A small gear motor turns a toothed wheel against a string. It hangs under a wooden board on the piece to be designed. Datum: the motor's mounting face and the board's underside.

- Motor: 25 mm across, 55 mm long with its terminals, behind the face. Centring boss 7 mm; two M3 threads 17 mm apart, level with the shaft.
- Shaft centre: 19 mm below the board on one drive and 23.5 mm on the other. It must be adjustable on site by at least 1 mm up and down, as this sets how hard the wheel rubs.
- The wheel, 14 mm across, sits in front of the face. The motor's screws must be reached with it in place.
- The board takes 2.9 mm tapping screws.
- Loads: 1.5 N on the wheel, 0.2 N m peak torque.
- Two a year.

One angle in 2 mm stainless sheet serves both drives. Its face has three upright slots, one for the boss and two for the screws. They give 8 mm of travel centred 21.5 mm below the board, so the shaft can sit anywhere from 17.5 to 25.5 mm down. That covers both heights and leaves at least 1.5 mm each way.

The foot runs back over the motor, away from the wheel and string. Even with the motor at the top of its slots, it clears the foot by 3 mm, room for the heads of the two foot screws.

The motor's screws stand 8.5 mm from the shaft and the wheel's radius is 7 mm, so a 2 mm hex key just passes beside the wheel.

At peak torque the screws take 0.2 / 0.017 = 12 N each, which their clamping holds easily. The blank is laser-cut, bent once at a 2 mm inside radius and tumbled.

The part in CadQuery (millimetres):

```python
"""Motor bracket. x = 0 is the motor's face, z = 0 the plank's underside."""

import cadquery as cq

SIDES = (-1, 1)
CLEAR = {3: 3.4, 4: 4.5, 6: 6.6, 8: 9, 10: 11, 12: 13}  # clearance holes by thread
MOTOR_PITCH = 17
BRACKET_T, BRACKET_W, BRACKET_FOOT, BRACKET_BEND, BRACKET_CORNER, MOTOR_PILOT = 2, 30, 30, 2, 6, 7.2
BRACKET_DROP, BRACKET_SLOT = 21.5, 8  # the motor slides in slots, which sets how hard its wheel rubs; the key passes beside the wheel
BRACKET_SCREWS = [(-20, s * 8) for s in SIDES]

low = -BRACKET_DROP - BRACKET_W / 2
bracket = (
    cq.Workplane("XZ")
    .polyline([(-BRACKET_FOOT, 0), (-BRACKET_FOOT, -BRACKET_T), (0, -BRACKET_T), (0, low), (BRACKET_T, low), (BRACKET_T, 0)])
    .close()
    .extrude(BRACKET_W / 2, both=True)
    .edges(cq.selectors.NearestToPointSelector((0, 0, -BRACKET_T)))
    .fillet(BRACKET_BEND)
    .edges(cq.selectors.NearestToPointSelector((BRACKET_T, 0, 0)))
    .fillet(BRACKET_BEND + BRACKET_T)
    .edges("|X")
    .edges("<Z")
    .fillet(BRACKET_CORNER)
)

slots = (
    cq.Workplane("YZ", origin=(0, 0, -BRACKET_DROP))
    .slot2D(BRACKET_SLOT + MOTOR_PILOT, MOTOR_PILOT, 90)
    .rarray(MOTOR_PITCH, 1, 2, 1)
    .slot2D(BRACKET_SLOT + CLEAR[3], CLEAR[3], 90)
    .extrude(BRACKET_T)
)
screws = cq.Workplane("XY").pushPoints(BRACKET_SCREWS).circle(CLEAR[3] / 2).extrude(-BRACKET_T)

result = bracket.cut(slots).cut(screws)
```
